Each of a pool robot's four wheels turns on one of these, which also keeps the wheel from coming off; 240,000 are needed a year. Lengths run outward from the wheel's thrust plane. The fixed stub axle is 20 mm in diameter at its end, at 26.3 mm, and thickens by 0.6 degrees a side toward its root; a flat 8.8 mm from the axis covers its last 7 mm, and a 4.2 mm screw with an 8 mm head enters its end. The wheel's hub runs from 0.5 to 26 mm, 31 mm outside, with a 25.3 mm bore that narrows inward by 0.6 degrees a side, and a cap closes the space at 34.9 mm. A stalled drive with a jammed brush presses on a front wheel with about 410 N. Rear wheels turn at 46 rpm. They are acetal, and the front wheels are polypropylene with 30% glass fibre. Everything runs wet, with grit and no grease.

With water as the only lubricant, the part needs a plastic that slides well and hardly swells: acetal with about 20% PTFE. Plain acetal would wear fast against the rear wheels' own acetal; the PTFE lubricates the pair from within. It is injection moulded and parted under its flange, so no parting line crosses the running face.

The sleeve is 25 mm outside at its outer end and tapers with the wheel's bore, which keeps 0.3 mm of play along its length. Pressure at stall is 410 / (25 x 25) = 0.66 MPa, low even for this grade, which the PTFE makes weaker than plain acetal. The 20.1 mm bore follows the axle's taper.

A flat inside the outer end meets the axle's flat, so the bush cannot turn and loosen its screw. The 32 mm flange overlaps the hub's end and leaves it 0.3 mm free. It is 2.7 mm thick, and the screw's head bears on it, still clear of the cap.

CAD program (OpenSCAD, mm):

```openscad
// Wheel bush, of acetal with about 20% PTFE, since the rear wheels that turn on it are plain acetal.

$fn = 96;

FINE = 0.6;  // draft of ribs, teeth, bores and deep walls
HUB_L = 26;
STUB_D = 20;
STUB_FLAT = [8.8, 7];  // the flat, from the axis and along it, keys the bush
BUSH_D = 25;
HUB_D = 31;
LARGE = [4.2, 16, 8, 3.5];

function clearance(screw) = screw[0] + 0.5;

r = BUSH_D / 2;
stub = STUB_D / 2 + 0.05;
end = HUB_L + 0.3;
taper = HUB_L * tan(FINE);

module shell() {
    rotate_extrude()
        polygon([
            [stub + taper + 0.5, 0.3],
            [r - taper - 0.5, 0.3],
            [r - taper, 1],
            [r, end],
            [HUB_D / 2 + 0.5, end],
            [HUB_D / 2 + 0.5, end + 2.7],
            [clearance(LARGE) / 2, end + 2.7],
            [clearance(LARGE) / 2, end],
            [stub, end],
            [stub + taper, 1]
        ]);
}

module flat() {
    x = STUB_FLAT[0] + 0.05;
    top = end + 0.5;
    bottom = end - STUB_FLAT[1] + 0.5;
    rotate([90, 0, 0])
        linear_extrude(height = 10.4, center = true)
            polygon([
                [x + (top - bottom) * tan(FINE), bottom],
                [stub + 1, bottom],
                [stub + 1, top],
                [x, top]
            ]);
}

union() {
    shell();
    flat();
}
```
